Each leg of a pallet stacker ends in two load rollers, one behind the other, which share the weight by tilting about a pivot. Two of these pieces, one on either side of the rollers, join the three axles.

- Axles: 20 mm, all parallel. From the pivot, the roller axles lie 55 mm ahead and behind, and 10 mm lower.
- Load: 4.4 kN down at the pivot, shared by the two roller axles.
- Tilt: 3 degrees either way.
- The axles mustn't turn or creep in the piece, yet must come out for a roller change.
- Room: 13 mm across, between roller washer and leg cheek; 27 mm up to the fork; 50 mm down to the floor; 105 mm back to the leg's end.
- Indoors; the floor is washed at times.
- 800 a year.

The narrow gap decides the form: a flat plate, 12 mm thick, which leaves 1 mm beside the cheek. I laser cut it from S355 and ream the three bores together, so that both plates of a pair line up.

The outline is 152 x 53 mm with 14 mm corners. It reaches 21 mm above the pivot, so even tilted it stays under the fork, and 32 mm below, where there's more room. Each roller puts 2.2 kN on a 55 mm lever, 121 N m at the pivot. With the bore and a screw hole taken out, that section sees about 51 MPa.

An M6 set screw holds each axle. The middle one comes from the top edge and the outer two from the ends, so all three can be reached at the edges. Zinc plating keeps off rust without filling the bores, which are masked.

The model, in FreeCAD:

```python
"""Rocker."""

import FreeCAD as App
import Part
from FreeCAD import Vector

SIDES = (-1, 1)
PIVOT_Z = 50
TANDEM = 55
ROCKER_T = 12
LOAD_D = 80
LOAD_AXLE = 20
UP = Vector(0, 0, 1)

ROCKER_SPOTS = [(-TANDEM, LOAD_D / 2 - PIVOT_Z), (0, 0), (TANDEM, LOAD_D / 2 - PIVOT_Z)]
ROCKER_TOP, ROCKER_END = 21, TANDEM + 21
SET_SCREW_PLACES = [
    (Vector(0, 0, ROCKER_TOP), UP),
    *[(Vector(s * ROCKER_END, 0, ROCKER_SPOTS[0][1]), Vector(s, 0, 0)) for s in SIDES],
]


def make_rocker():
    rocker = Part.makeBox(2 * ROCKER_END, ROCKER_T, ROCKER_TOP + 32, Vector(-ROCKER_END, -ROCKER_T / 2, -32))
    corners = [e for e in rocker.Edges if abs(e.BoundBox.YLength - ROCKER_T) < 0.01]
    rocker = rocker.makeFillet(14, corners)
    holes = [
        Part.makeCylinder(LOAD_AXLE / 2, ROCKER_T + 2, Vector(x, -ROCKER_T / 2 - 1, z), Vector(0, 1, 0))
        for x, z in ROCKER_SPOTS
    ]
    holes += [Part.makeCylinder(3, 14, point, -way) for point, way in SET_SCREW_PLACES]
    for hole in holes:
        rocker = rocker.cut(hole)
    return rocker


result = make_rocker()
Part.show(result)
```
